Background: a fan module plugs live onto square posts in a server. Each wire ends in one of these, clicked into a plastic plug from the rear.

- Post: 1.14 mm square, entering from the front and ending 6.5 to 8.1 mm past the cell's floor.
- Cell: 3.1 mm wide, 2.9 mm high, open at the rear. The post runs in a 1.4 mm wide channel that reaches 3.5 mm above the cell's base, and lies against its top. These sizes hold at the floor; toward the rear, cell and channel widen by 0.6° on every side.
- A ledge in the base, 6.4 mm from the floor, faces forward at the end of a slot 1.3 mm wide and 1 mm deep.
- Wire: 24 AWG, seven strands, 1.2 mm over the insulation.
- 3.3 A continuous at 40 °C, and a push of about 7 N from the post.
- Annual need: 800,000.

Phosphor bronze combines spring and conductivity, and gold on nickel keeps a lightly pressed joint clean. The contact is stamped and formed from 0.25 mm strip in a progressive die.

The strip folds back over itself into a leaf. The post presses the leaf down by about 0.45 mm, for an estimated 2.7 N. At the fold that gives 2.7 × 4.35 / 0.031 ≈ 380 MPa, which hard-rolled bronze stands. The fold's inner radius is three thicknesses, so the strip doesn't crack.

A lance, 0.9 mm wide and 4.5 mm long, is cut from the back and bent out by 5°. Its free end springs behind the ledge and takes the 7 N as compression, 7 / (0.9 × 0.25) = 31 MPa.

Two barrels follow. The first is pressed to 0.62 mm high on the strands. The second holds the insulation, so that bending the wire doesn't work the crimp. The whole is 10.2 mm long.

The model, in FreeCAD:

```python
"""Contact."""

import math

import FreeCAD as App
import Part
from FreeCAD import Vector

CONTACT_T, CONTACT_W, CONTACT_R, BACK_L, CRIMP_BASE = 0.25, 3, 0.75, 6.8, 1.5
LEAF = [(165, 3.6), (40, 0.8)]  # each bend, and the straight after it
LANCE_W, LANCE_Y, LANCE_L, LANCE_RISE = 0.9, 1.8, 4.5, 5
BARRELS = [(7.1, 8.7, 0.06), (9.1, 10.2, 0.45)]  # from, to, inner radius: pressed gas-tight on the lead's core (24 AWG, 7 strands), and on its insulation
SEAM = 0.1


def beside(point, heading, distance):
    """The point that lies the distance to the left of a heading in degrees."""
    a = math.radians(heading)
    return point[0] - distance * math.sin(a), point[1] + distance * math.cos(a)


def strip_profile():
    """The side view of the back and the leaf, as a closed wire in YZ."""
    middle, outer = CONTACT_R + CONTACT_T / 2, CONTACT_R + CONTACT_T
    tip, heading, bends = (outer, CONTACT_T / 2), 180, []
    for angle, length in LEAF:
        centre = beside(tip, heading, -middle)
        bends.append((centre, heading, heading - angle))
        heading -= angle
        y, z = beside(centre, heading, middle)
        a = math.radians(heading)
        tip = (y + length * math.cos(a), z + length * math.sin(a))

    # single points are corners, three points are an arc; straights join them
    stops = [[(BACK_L, 0)]]
    for centre, h0, h1 in bends:
        stops.append([beside(centre, h, outer) for h in (h0, (h0 + h1) / 2, h1)])
    stops.append([beside(tip, heading, CONTACT_T / 2)])
    stops.append([beside(tip, heading, -CONTACT_T / 2)])
    for centre, h0, h1 in reversed(bends):
        stops.append([beside(centre, h, CONTACT_R) for h in (h1, (h0 + h1) / 2, h0)])
    stops.append([(BACK_L, CONTACT_T)])

    stops = [[Vector(0, y, z) for y, z in stop] for stop in stops]
    edges = []
    for stop, following in zip(stops, stops[1:] + stops[:1]):
        if len(stop) == 3:
            edges.append(Part.Arc(*stop).toShape())
        edges.append(Part.LineSegment(stop[-1], following[0]).toShape())
    return Part.Wire(edges)


def contact_strip():
    """The contact along y, without its crimp wings: back, leaf, lance and the barrels' base."""
    root = Vector(0, LANCE_Y, CONTACT_T / 2)
    base = Part.makeBox(
        CRIMP_BASE, BARRELS[-1][1] - BACK_L, CONTACT_T, Vector(-CRIMP_BASE / 2, BACK_L, 0)
    )
    lance = Part.makeBox(
        LANCE_W, LANCE_L, CONTACT_T, Vector(-LANCE_W / 2, 0, -CONTACT_T / 2)
    )
    strip = Part.Face(strip_profile()).extrude(Vector(CONTACT_W, 0, 0))
    return (
        strip.translated(Vector(-CONTACT_W / 2, 0, 0))
        .fuse(base)
        .cut(lance.translated(root))
        .fuse(lance.rotated(Vector(0, 0, 0), Vector(1, 0, 0), -LANCE_RISE).translated(root))
        .removeSplitter()
    )


def slot(start, end, z, radius):
    """A bar along y with round sides, as wide between their centres as the crimp base."""
    x = CRIMP_BASE / 2
    a, b = Vector(-x, start, z - radius), Vector(x, start, z - radius)
    c, d = Vector(x, start, z + radius), Vector(-x, start, z + radius)
    wire = Part.Wire([
        Part.LineSegment(a, b).toShape(),
        Part.Arc(b, Vector(x + radius, start, z), c).toShape(),
        Part.LineSegment(c, d).toShape(),
        Part.Arc(d, Vector(-x - radius, start, z), a).toShape(),
    ])
    return Part.Face(wire).extrude(Vector(0, end - start, 0))


contact = contact_strip()
for start, end, r in BARRELS:
    seam = Part.makeBox(
        SEAM, end - start, CONTACT_W, Vector(-SEAM / 2, start, r + CONTACT_T)
    )
    barrel = (
        slot(start, end, r + CONTACT_T, r + CONTACT_T)
        .cut(slot(start, end, r + CONTACT_T, r))
        .cut(seam)
    )
    contact = contact.fuse(barrel).removeSplitter()

result = contact
Part.show(result)
```
